- Job: the hinge of a moving contact arm in an outer pole of a circuit breaker. 40,000 a year, two per breaker.
- The arm is 10 mm of copper with a 6.1 mm hole. It hangs between two steel ears, each 2 mm thick, whose outer faces are 14.4 mm apart. Their holes are 6.1 mm too.
- The arm turns 5° on the pin at every closing, 8,000 times, greased. A short circuit can throw it through 9.4°.
- A contact spring loads the pin with up to 32 N/mm × (3.9 + 2.0 mm) = 190 N.
- The pin goes in late in assembly, from one side, when the arm already has its copper braids. These arch closely over both ends of the pin, so the ends must be short and free of sharp edges.
- Current passes through the braids, not the pin.

A pin that enters from one side is quickest with a head at one end and a clip at the other. Cold heading forms that head from 6 mm wire without cutting, and the clip's groove is rolled.

Strength does not decide the diameter: 190 N over two sections of 28 mm² is 3.4 MPa. Wear matters more. On two ears 2 mm thick, a 6 mm pin presses with 190 / (2 × 2 × 6) = 8 MPa, which greased steel stands. The 23MnB4 is hardened for the same reason, then zinc plated.

Between head and groove are 14.8 mm, so the ears' 14.4 mm keep 0.4 mm of play and are not pinched. The head is 9 mm across, to cover the 6.1 mm hole, and only 1.8 mm high. Beyond those 14.8 mm the pin runs on for 2 mm, just enough for the groove of a 5 mm E-clip and a shoulder behind it. The head's rim is rounded by 0.5 mm and the tip chamfered, because the braids pass so near.

The model, in OpenSCAD:

```openscad
// Arm pin. Headed, with a groove for an E-clip; the middle of its grip is the origin.

$fn = 96;

COPPER_T = 5;
STEEL_T = 2;
PIN_D = 6;
PLAY = 0.2;
CARRIER_IN = COPPER_T + PLAY;
LOWER_X = CARRIER_IN + STEEL_T + PLAY;
CLIP = [5, 11, 0.7];    // neck diameter, outer diameter, thickness
PIN_HEAD = [3, 1.8];    // added diameter, height
PIN_END = 2;
HEAD_FILLET = 0.5;
END_CHAMFER = 0.3;

module pin(d, grip, neck, clip) {
    head_r = (d + PIN_HEAD[0]) / 2;
    bottom = -grip / 2 - PIN_HEAD[1];
    top = grip / 2 + PIN_END;
    groove_end = grip / 2 + clip + 0.05;

    rotate_extrude()
        polygon(concat(
            [[0, bottom]],
            // rounded rim of the head
            [for (a = [-90 : 7.5 : 0])
                [head_r - HEAD_FILLET + HEAD_FILLET * cos(a),
                 bottom + HEAD_FILLET + HEAD_FILLET * sin(a)]],
            [[head_r, -grip / 2],
             [d / 2, -grip / 2],
             // groove for the clip
             [d / 2, grip / 2],
             [neck / 2, grip / 2],
             [neck / 2, groove_end],
             [d / 2, groove_end],
             // chamfered end
             [d / 2, top - END_CHAMFER],
             [d / 2 - END_CHAMFER, top],
             [0, top]]
        ));
}

pin(PIN_D, 2 * LOWER_X, CLIP[0], CLIP[2]);
```
